- One of two front brackets that carry a furnace's hot zone inside its vacuum vessel. One stands on each side.
- Datum: the vessel's axis; x sideways, y rearward from the door seal.
- Cage: 1,106 outside, wall 3, its middle at y 750. A hoop 10 thick stands on it at y 200 and reaches out to 1,176 diameter.
- Track: a level face 8 below the axis, starting at x 650, with an M12 thread at x 690, y 200. The vessel's wall lies at radius 750.
- The hot zone weighs an estimated 350 kg and rests on four points, two of them at the rear. It slides in along the tracks.
- When hot, the cage grows 1.2 % in all directions from its middle. The tracks stay cold.
- Vacuum of 0.01 Pa.
- 40 a year for 20 furnaces.

Each support point carries 350 × 9.81 / 4 = 860 N, with the bolt 137 mm out from the cage. That moment would bend a 3 mm wall, so the lug is slotted, 10.2 mm wide and 35 mm deep, to straddle the hoop and be welded to it. Just outside the hoop, 102 mm from the bolt, the slotted section of 49.8 × 16 mm sees 860 × 102 / 2,125 = 41 MPa.

The bolt hole must let the cage grow. The cage's wall moves 553 × 0.012 = 6.6 mm outward, and its front 550 × 0.012 = 6.6 mm forward. Together that is 9.4 mm at 45°. The hole is therefore a slot at 45°, 14 mm wide with centres 20 mm apart, which gives an M12 bolt 10 mm each way from the middle. The bolt is only made snug, or it would hold the cage fast.

Flat 16 mm stainless plate needs just one laser cut and no paint, which would give off gas in the vacuum. Turned over, the same lug fits the other side.

CAD program (FreeCAD, mm):

```python
"""Cage lug."""

import FreeCAD as App
import Part
from FreeCAD import Vector

SEAM = 0.1  # fit-up gap on each side of the hoop, for welding
CLEAR = {5: 5.5, 6: 6.6, 8: 9, 10: 11, 12: 13.5, 16: 18, 20: 22}
BRACKET_BOLT_X = 690
BRACKET_WIDTH = 60
BRACKET_THICK = 16
CAGE_R = 553
LUG_SLIDE = 20
CAGE_HOOP_THICK = 10  # the lug straddles the hoop, which takes its moment off the cage's wall
CAGE_RIM = 35


def block(x0, x1, y0, y1, z0, z1):
    return Part.makeBox(x1 - x0, y1 - y0, z1 - z0, Vector(x0, y0, z0))


def bolt_slot(length, width, height):
    x, r = length / 2, width / 2
    wire = Part.Wire([
        Part.LineSegment(Vector(-x, -r, 0), Vector(x, -r, 0)).toShape(),
        Part.Arc(Vector(x, -r, 0), Vector(x + r, 0, 0), Vector(x, r, 0)).toShape(),
        Part.LineSegment(Vector(x, r, 0), Vector(-x, r, 0)).toShape(),
        Part.Arc(Vector(-x, r, 0), Vector(-x - r, 0, 0), Vector(-x, -r, 0)).toShape(),
    ])
    return Part.Face(wire).extrude(Vector(0, 0, height))


def make_cage_lug():
    """The left lug, seen from the door: x runs outward from the vessel's axis, y forward from the hoop's middle, z up from the track.

    Its slot runs outward and forward at 45 degrees, as the cage's front moves, and its bolt is only snug, so that the cage can grow.
    """
    lug = block(CAGE_R, BRACKET_BOLT_X + BRACKET_WIDTH / 2, -BRACKET_WIDTH / 2, BRACKET_WIDTH / 2, 0, BRACKET_THICK)
    hoop_slot = block(0, CAGE_R + CAGE_RIM, -CAGE_HOOP_THICK / 2 - SEAM, CAGE_HOOP_THICK / 2 + SEAM, -BRACKET_THICK, BRACKET_THICK)
    slot = bolt_slot(LUG_SLIDE, CLEAR[12] + 0.5, BRACKET_THICK)
    slot.Placement = App.Placement(Vector(BRACKET_BOLT_X, 0, 0), App.Rotation(Vector(0, 0, 1), 45))
    return lug.cut(hoop_slot).cut(slot)


result = make_cage_lug()
Part.show(result)
```
